- Leads 630 A (20 kA for 4 s) out through the side of a cast epoxy breaker pole, and carries the line clamp behind it.
- Distances count outward from the pole's upright axis.
- It is cast into the resin wall, from 46 to 71.5 mm.
- Inside, a foil link's foot lies against it from below, 4 mm under its axis, and ends at 40 mm. An M10 bolt comes up through the foot at 28 mm.
- A 29 mm washer must pass up the pole's axis.
- Outside, a 20 mm split clamp grips it from 184 to 216 mm. A 3 mm silicone sleeve and, on outer poles, a 5 kg current transformer (26.2 mm bore, centred at 124 mm) sit before that.
- Line forces act at 256 mm, 14 mm above the axis: 500 N outward, 250 N sideways, 300 N down.
- Outdoors, −40 to +40 °C. 1,800 a year.

The brief asks for a conductor that is also a bracket. The clamp's bore calls for 20 mm round, so I mill drawn copper bar, 201 mm long.

Where it leaves the resin, the bar sees 250 × 0.1845 = 46 N m sideways and 300 × 0.1845 + 500 × 0.014 + 50 × 0.0525 = 65 N m downward: 80 N m together, or 102 MPa. Soft copper would bend, so the bar stays hard-drawn.

The link's seat is a flat 4 mm below the axis and 27 mm long. It leaves 14 mm of copper for the M10 thread. Past the bolt, 235 mm² carry 630 A at 2.7 A/mm².

Two side flats, 11 mm long and 2 mm deep, lie wholly within the resin wall. They key the rod against pull and twist. The inner end stops 15 mm from the pole's axis, which lets the washer past. The rod is tinned.

The part in OpenSCAD (millimetres):

```openscad
// Terminal rod.

$fn = 96;

eps = 0.01;
EDGE = 1;
TERMINAL_D = 20;
TERMINAL_IN = 15;
TERMINAL_OUT = 216;
TERMINAL_FLAT = 4;
TERMINAL_SCREW = 28;
TERMINAL_KEY = [51, 62, 8];  // start, end and height of two flats in the casting
CAM_SEAT_D = 22;

// A round bar along y, chamfered at both ends.
module bar(diameter, start, end, edge) {
    r = diameter / 2;
    rotate([-90, 0, 0])
        rotate_extrude()
            polygon([
                [0, start], [r - edge, start], [r, start + edge],
                [r, end - edge], [r - edge, end], [0, end]
            ]);
}

// A cutter for a flat on a shaft that lies along y, that high above its axis toward the turn.
module mill_flat(start, end, height, turn) {
    rotate([0, -turn, 0])
        translate([height, start, -CAM_SEAT_D])
            cube([CAM_SEAT_D - height, end - start, 2 * CAM_SEAT_D]);
}

difference() {
    bar(TERMINAL_D, TERMINAL_IN, TERMINAL_OUT, EDGE);

    mill_flat(TERMINAL_IN - eps, 42, TERMINAL_FLAT, -90);

    for (side = [0, 180])
        mill_flat(TERMINAL_KEY[0], TERMINAL_KEY[1], TERMINAL_KEY[2], side);  // the resin grips these against pull and twist

    translate([0, TERMINAL_SCREW, 0])
        cylinder(d = 10, h = 2 * TERMINAL_D, center = true);  // M10
}
```
